The top of an outdoor tracker's housing has a square tower that needs a lid: it must keep out dust and water jets, let a GPS antenna see the sky and carry the GPS board, 300 a year. The tower's rim is 90 mm square with a 66 mm square mouth, four M3 threads 79 mm apart each way and a sponge gasket held at 1 mm, and a metal plate 12 mm above the rim covers the rear 22.5 mm of it. The board hangs under the lid's centre on two M2 screws 42 mm apart, its antenna is 18 mm square and stands 4 mm up from the board, and a tinted window, 35.7 mm across and 2 mm thick, goes above it.

Metal would block the antenna, so the lid is plastic, and ASA stands up to sunlight. At 300 a year I mill it from blue plate, since a moulding tool has little to repay it.

It is 8 mm thick. With the gasket that makes 9 mm, 3 mm under the metal plate. The thickness has work to do: the window sits flush in a recess 36 mm wide and 2 mm deep, and a 30 mm hole below it leaves 6 mm for the 4 mm antenna, whose corners span 25.5 mm. The 3 mm ledge between the two takes an unbroken ring of glue, which holds the window and keeps water out of the hole. The M2 threads go 5 mm up from below and stay blind, so they open no path for water.

The window's recess ends 4.5 mm short of the metal plate, which keeps the sky open above the antenna. Four countersunk holes keep the screw heads flush, and the top edges have a 1 mm chamfer.

The part in build123d (millimetres):

```python
"""GPS lid."""

from build123d import *

PITCH = {2: 0.4, 2.5: 0.45, 3: 0.5, 4: 0.7, 5: 0.8, 6: 1, 10: 1.5}
CLEAR = {2: 2.4, 2.5: 2.9, 3: 3.4, 4: 4.5, 5: 5.5, 6: 6.6, 8: 9, 10: 11}
SUNK_HEAD = 2.24  # ISO 10642 head, in screw diameters
TOWER_W = 90
TOWER_ROUND = 4
LID_T = 8
LID_SCREW_PITCH = 79
WINDOW_D, WINDOW_T, ANTENNA_ROOM_D, GPS_PITCH = 36, 2, 30, 42
DOWN = (Align.CENTER, Align.CENTER, Align.MAX)
FLIP = Rot(180, 0, 0)


def slab(w, h, radius, z0, z1, at=(0, 0), mode=Mode.ADD):
    """A rounded rectangle, extruded from z0 to z1."""
    with BuildSketch(Plane.XY.offset(z0)) as sketch, Locations(at):
        RectangleRounded(w, h, radius)
    extrude(sketch.sketch, z1 - z0, mode=mode)


def hole(d, depth):
    """A hole that goes down from each current location."""
    Cylinder(d / 2, depth, align=DOWN, mode=Mode.SUBTRACT)


def tapped(d, depth):
    """A blind thread, drilled one and a half pitches deeper."""
    hole(d, depth)
    hole(d - PITCH[d], depth + 1.5 * PITCH[d] + 0.05)


def countersunk(d, depth):
    hole(CLEAR[d], depth)
    Cone(CLEAR[d] / 2, SUNK_HEAD * d / 2, (SUNK_HEAD * d - CLEAR[d]) / 2, align=DOWN, mode=Mode.SUBTRACT)


def square_of(pitch, z=0, at=(0, 0)):
    return [Pos(at[0] + x * pitch / 2, at[1] + y * pitch / 2, z) for x in (-1, 1) for y in (-1, 1)]


def pair_of(pitch, y=0, z=0):
    return [Pos(side * pitch / 2, y, z) for side in (-1, 1)]


def under(places):
    """The same places, facing down."""
    return [place * FLIP for place in places]


with BuildPart() as lid:
    slab(TOWER_W, TOWER_W, TOWER_ROUND, 0, LID_T)
    chamfer(lid.faces().sort_by(Axis.Z)[-1].edges(), 1)
    with Locations((0, 0, LID_T)):
        hole(ANTENNA_ROOM_D, LID_T)
        hole(WINDOW_D, WINDOW_T)
        with Locations(square_of(LID_SCREW_PITCH)):
            countersunk(3, LID_T)
    with Locations(under(pair_of(GPS_PITCH))):
        tapped(2, 5)

result = lid.part
```
